Each end of a rolling cage's axle needs a piece that keeps the wheel on, closes its hub and is the first thing to hit a wall in a side knock of 32 N, which must go into the axle and not the wheel's bearing. Distances from the craft's centre: the 1.98 mm carbon axle ends at 114.5 mm, the hub's outer face is at 114.25 mm, and the bearing's outer face lies inside the hub at 108.8 mm, at the bottom of a bore of about 5.1 mm; nothing may reach beyond 130 mm. The wheel turns freely with 0.2 mm of play, users take it off by hand, and 100,000 pieces are needed a year.

The cap has to grip a plain rod, come off by hand and soften a blow, which points to TPU. I mould it as a mushroom.

The stem is 4.4 mm across, so it stands still in the 5.1 mm bore while the hub turns round it. Its blind hole is 1.83 mm wide, 0.15 mm tight on the axle, and 5.2 mm deep. That uses the room in the hub for grip and still stops 0.5 mm short of the bearing, more than the wheel's play.

The hole bottoms on the axle's end. That sets the 0.2 mm gap between head and hub without a gauge, and sends a knock straight into the axle: 32 N on its 3.1 mm² end is about 10 MPa, through 2 mm of soft floor. The floor may give by more than the 0.2 mm gap, so whether the head then touches the hub is to be tested. The head is 7 mm across, which covers the hole in the hub, and its outer edge is rounded by 1 mm.

The model, in OpenSCAD:

```openscad
/* Hub cap. Pushed on the axle's end with 25 N until it bottoms. It keeps the wheel on, and passes a side knock straight into the axle.

z runs outward along the axle from the middle of the wheel's rim, which is 72.5 mm (RIM_X) from the craft's centre. */

$fn = 96;

SOFT_PRESS = 0.15;
LEAD_IN = 0.3;
DRAFT = 1;
RIM_X = 72.5;
WEB_T = 1.5;
DISC_Z = 41;
HUB_D = 7;
HUB_OUT = 44;
AXLE_D = 2;
AXLE_UNDER = 0.02;
AXLE_L = 229;
AXLE_FLOAT = 0.2;
HUB_FACE = DISC_Z + WEB_T / 2;
HUB_CAP_STEM = [4.4, 5.2];

function lean(length, degrees = DRAFT) = length * tan(degrees);

stem = HUB_CAP_STEM[0];
depth = HUB_CAP_STEM[1];
bore = (AXLE_D - AXLE_UNDER - SOFT_PRESS) / 2;
floor = AXLE_L / 2 - RIM_X;
head = HUB_FACE + AXLE_FLOAT;
mouth = floor - depth;

// The head's side narrows by head_taper and runs into the outer face over a rounded edge.
head_taper = 0.1;
edge_r = 1;
edge_steps = 24;
side_angle = atan(head_taper / (HUB_OUT - head));
edge_x = HUB_D / 2 - head_taper + edge_r * tan(side_angle) - edge_r / cos(side_angle);
edge_z = HUB_OUT - edge_r;

module section() {
    polygon(concat(
        [
            [0, floor],
            [bore, floor],
            [bore, mouth + 2 * LEAD_IN],
            [bore + LEAD_IN, mouth],
            [stem / 2 - LEAD_IN, mouth],
            [stem / 2 - lean(depth), mouth + LEAD_IN],
            [stem / 2, head],
            [HUB_D / 2, head]
        ],
        [
            for (i = [0 : edge_steps])
                let (a = side_angle + (90 - side_angle) * i / edge_steps)
                [edge_x + edge_r * cos(a), edge_z + edge_r * sin(a)]
        ],
        [[0, HUB_OUT]]
    ));
}

rotate_extrude() section();
```
